- Closes the back of a robot's shoulder; comes off to reach the neck drive. Origin: the pan axis, y rearward, z from the floor.
- Below: the rear shell's top edge, square to a column that leans back by 8.5 degrees. It is 169 mm wide, its back at y = 7, z = 826.
- Above: the shoulder cap's edge. Seen from the side it runs through (-80, 840), (-68, 873), (-50, 888), (-18, 902), (16, 911) and on to the back at y = 60, z = 924. Outer faces must meet flush.
- Inside: a plate with its top at z = 885. As far back as y = -25 it folds down over the column's two masts, and is 118 mm wide, or 126 mm over the screw heads in its sides. Behind them it narrows to 94 mm and ends at y = 17, but its middle runs on to a 33 mm radius about the pan axis. It has clearance holes for M4 at x = ±38, y = -2, reached from below. On it stand the neck's bearing housing, 60 mm in diameter about the pan axis and 26 mm high, and the cap's two rear posts, which reach from x = ±37 to ±47 and back to y = -12.
- It is fitted from behind, after the cap and neck.
- Load: handling only. Visible; 60 a year.

Between its lower and upper edges the back moves 53 mm rearward in about 100 mm of height, while the sides stay nearly upright. That bulging shape, with mounting ledges inside, suits printing in PA12; paint then matches it to the cap.

The wall is 3 mm along each cross-section. Square to the leaning back that makes about 2.4 mm near the lower edge and nearly 4 mm higher up, enough for a cover that is only handled. I set the edge back from the cap's by 0.3 mm in both directions, so two painted prints do not rub.

No screw may show, and the cover has to come on from behind. Two ledges, 12 mm wide and 9 mm high, run forward from the back wall and slide onto the plate's top. The plate carries the cover's weight and sets its height. Each ledge has a hole for a brass M4 insert in its underside, at x = ±38, and the screws come up through the plate. Once the rear shell is off, two screws free the cover without touching cap or neck.

The part in CadQuery (millimetres):

```python
"""Nape cover. Slides on from behind; its two ledges lie on the neck plate. Here y = 0 lies 114 mm ahead of the pan axis."""

import math
import cadquery as cq

INSERT_LENGTH = {3: 5, 4: 6}  # brass heat-set inserts, in holes of d + 1


def sin(degrees):
    return math.sin(math.radians(degrees))


def cos(degrees):
    return math.cos(math.radians(degrees))


def tan(degrees):
    return math.tan(math.radians(degrees))


def polar(radius, degrees):
    return radius * cos(degrees), radius * sin(degrees)


def both_sides(*points):
    """Each point and its mirror image in x."""
    return [(side * x, *rest) for x, *rest in points for side in (-1, 1)]


LEAN = 8.5  # the column leans back
PAN_Y, SHOULDER_Z, SHOULDER_SLOPE = 114, 916, 15  # the pan axis, and the sloping top that it passes
SHOULDER_ROWS = [
    (828, -LEAN, -16, 34.5, 121.5, 84.5, 1.25, 1.5, 20, 32),
    (847.5, -6, -14, 37, 133, 83, 1.35, 1.7, 21, 32),
    (870, -2, -5, 45, 150, 80.5, 1.7, 2.1, 19, 34),
    (890, 3, 10, 64, 162, 79.5, 2.2, 2.4, 18, 40),
    (905.5, 9, 29, 96, 170, 81, 2.6, 2.6, 14, 50),
    (913, 13, 44, 116, 174, 80.5, 2.9, 2.8, 10, 56),
    (SHOULDER_Z, SHOULDER_SLOPE, 54, 116, 172, 71, 2.8, 2.6, 8, 52),
]
SHOULDER_WALL = 3
NAPE_SEAM = [(32.5, 825), (34.5, 839), (38, 857), (46, 873), (64, 888), (96, 902), (130, 911.5), (190, 928)]  # y, z
NAPE_SCREWS = both_sides((38, 112))
NAPE_LEDGE = (12, 9)
NECK_PLATE_Z = 885


def flip(point):
    return cq.Vector(-point.x, point.y)


def rear_outline(half, depth, draft, corner):
    """The back: two sloping sides, two round corners and a flat spine, from the left seam to the right one."""
    centre = cq.Vector(half - (depth - corner) * tan(draft) - corner / cos(draft), corner - depth)
    side, bend, spine = (centre + cq.Vector(*polar(corner, -a)) for a in (draft, 45 + draft / 2, 90))
    rim = cq.Vector(half, 0)
    return [
        cq.Edge.makeLine(flip(rim), flip(side)),
        cq.Edge.makeThreePointArc(flip(side), flip(bend), flip(spine)),
        cq.Edge.makeLine(flip(spine), spine),
        cq.Edge.makeThreePointArc(spine, bend, side),
        cq.Edge.makeLine(side, rim),
    ]


def shoulder_section(row, inset=0.0, drop=0.0, dip=0.0):
    """An inner section lies lower by `drop`, and its front dips by `dip` degrees more."""
    height, slope, front, widest, rear, half, middle, sides, draft, corner = row
    ahead, behind = (widest - front) / cos(slope) - inset, (rear - widest) / cos(slope) - inset
    half -= inset
    arc = [
        cq.Vector(math.copysign(half * abs(cos(a)) ** (2 / middle), cos(a)), ahead * abs(sin(a)) ** (2 / sides))
        for a in range(0, 181, 5)
    ]
    chest = cq.Wire.makePolygon(arc)
    back = cq.Wire.assembleEdges(rear_outline(half, behind, draft, corner - inset))
    points = (
        [back.positionAt(0.5 + k / 24) for k in range(12)]
        + [chest.positionAt(k / 20) for k in range(20)]
        + [back.positionAt(k / 24) for k in range(12)]
    )
    plane = cq.Plane(
        origin=(0, widest, height - drop + (widest - PAN_Y) * tan(slope)),
        xDir=(1, 0, 0),
        normal=(0, sin(slope + dip), -cos(slope + dip)),
    )
    outline = cq.Edge.makeSpline(
        [plane.toWorldCoords(p) for p in points], periodic=True, parameters=list(range(len(points) + 1))
    )
    return cq.Wire.assembleEdges([outline])


def shoulder_body(inset=0.0):
    """Cap and nape as one solid; with an inset, the room inside, which is open below."""
    drops, dips = (0.3, 0.1, 0.2, 0, 0, 0.8, 1), (0, 0, 0.2, 0.5, 0.6, 0.1, 0)
    sections = [
        shoulder_section(row, inset, inset * drop, inset * dip)
        for row, drop, dip in zip(SHOULDER_ROWS, drops, dips)
    ]
    return cq.Workplane(obj=cq.Solid.makeLoft(sections))


def insert_holes(points, z, size, spare=1.5):
    """Flat-bottomed holes that run up into the work from a level."""
    return (
        cq.Workplane("XY", origin=(0, 0, z))
        .pushPoints(points)
        .circle((size + 1) / 2)
        .extrude(INSERT_LENGTH[size] + spare)
    )


def behind_nape_seam(shift=0.0):
    seam = [(y + shift, z - shift) for y, z in NAPE_SEAM]
    return (
        cq.Workplane("YZ")
        .moveTo(*seam[0])
        .spline(seam[1:], includeCurrent=True)
        .lineTo(seam[-1][0], 800)
        .lineTo(seam[0][0], 800)
        .close()
        .extrude(100, both=True)
    )


ledges = (
    cq.Workplane("XY", origin=(0, 0, NECK_PLATE_Z))
    .pushPoints([(x, y - NAPE_LEDGE[0] / 2) for x, y in NAPE_SCREWS])
    .box(NAPE_LEDGE[0], 80, NAPE_LEDGE[1], centered=(True, False, False))
)
room = shoulder_body(SHOULDER_WALL).cut(ledges)

result = (
    shoulder_body()
    .cut(room)
    .cut(insert_holes(NAPE_SCREWS, NECK_PLATE_Z, 4, 1))
    .intersect(behind_nape_seam(0.3))
)
```
